The gold target of a benchtop sputter coater, a ring 75 mm outside, 50 mm inside and 0.5 mm thick, needs a live holder that feeds it up to -3 kV and carries off up to 90 W for two minutes, in argon at 0.02 to 0.08 mbar. Measured from the target's seat, a hand-tightened clamping ring with an M78 × 1 internal thread engages from 3 to 8 mm behind it, and a 3 mm alumina insulator (84 mm outside, 48 mm inside) lies 14 mm behind it, backed by an earthed plate with three M3 threads, 8 mm deep, at radius 31 mm (0, 120, 240°). A 2 mm sprung contact presses on the holder's back at radius 31 mm, 180°, an earthed 46 mm anode on the axis must stay 2 mm clear all round, and 100 holders a year are wanted.

Two minutes at 90 W bring 10.8 kJ. The holder weighs about 95 g and would warm by 10,800 / (0.095 × 900) = 126 K if it kept all of that, so it has to pass heat on. I make it a solid aluminium 6061-T6 ring with a flat back on the insulator. Its 14 mm of depth costs only 90 × 0.014 / (167 × 0.00245) = 3 K. The 50 mm bore leaves 2 mm around the anode.

It is turned, with the target's seat and the M78 × 1 thread cut in one chucking, so that the clamping ring pulls the target down squarely.

Three 6 mm counterbores, 7 mm deep, sink the screw heads so that the target lies flat. M3 × 16 screws then reach 16 - 7 - 3 = 6 mm into the plate. They are PEEK, since bare metal ones would short the holder to earth. The target covers the counterbores, so a groove 2.5 mm wide and 0.5 mm deep vents each one into the bore.

The part in CadQuery (millimetres):

```python
"""Cathode."""

import cadquery as cq

CLEAR = {3: 3.4, 4: 4.5, 5: 5.5, 6: 6.6}
TARGET = (75, 50, 0.5)
CATHODE_M, CATHODE_BORE, CATHODE_H, CATHODE_THREAD, CATHODE_BOLTS = 78, TARGET[1], 14, (3, 8), 31
AIR_GROOVE = (2.5, 0.5)

thread = (
    cq.Workplane("XY", origin=(0, 0, CATHODE_THREAD[0]))
    .circle(CATHODE_M / 2)
    .extrude(CATHODE_THREAD[1] - CATHODE_THREAD[0])
    .edges("<Z")
    .chamfer(0.6)
)

# vents the counterbore behind the target
vents = (
    cq.Workplane("XY")
    .polarArray(CATHODE_BOLTS * 3 / 4, 0, 360, 3)
    .rect(CATHODE_BOLTS / 2, AIR_GROOVE[0])
    .extrude(AIR_GROOVE[1])
)

cathode = (
    cq.Workplane("XY")
    .circle(TARGET[0] / 2)
    .extrude(CATHODE_H)
    .union(thread)
    .faces("<Z")
    .workplane(origin=(0, 0, 0))
    .hole(CATHODE_BORE)
    .faces("<Z")
    .workplane(origin=(0, 0, 0))
    .polarArray(CATHODE_BOLTS, 0, 360, 3)
    .cboreHole(CLEAR[3], 6, CATHODE_H / 2)
    .cut(vents)
)

result = cathode
```
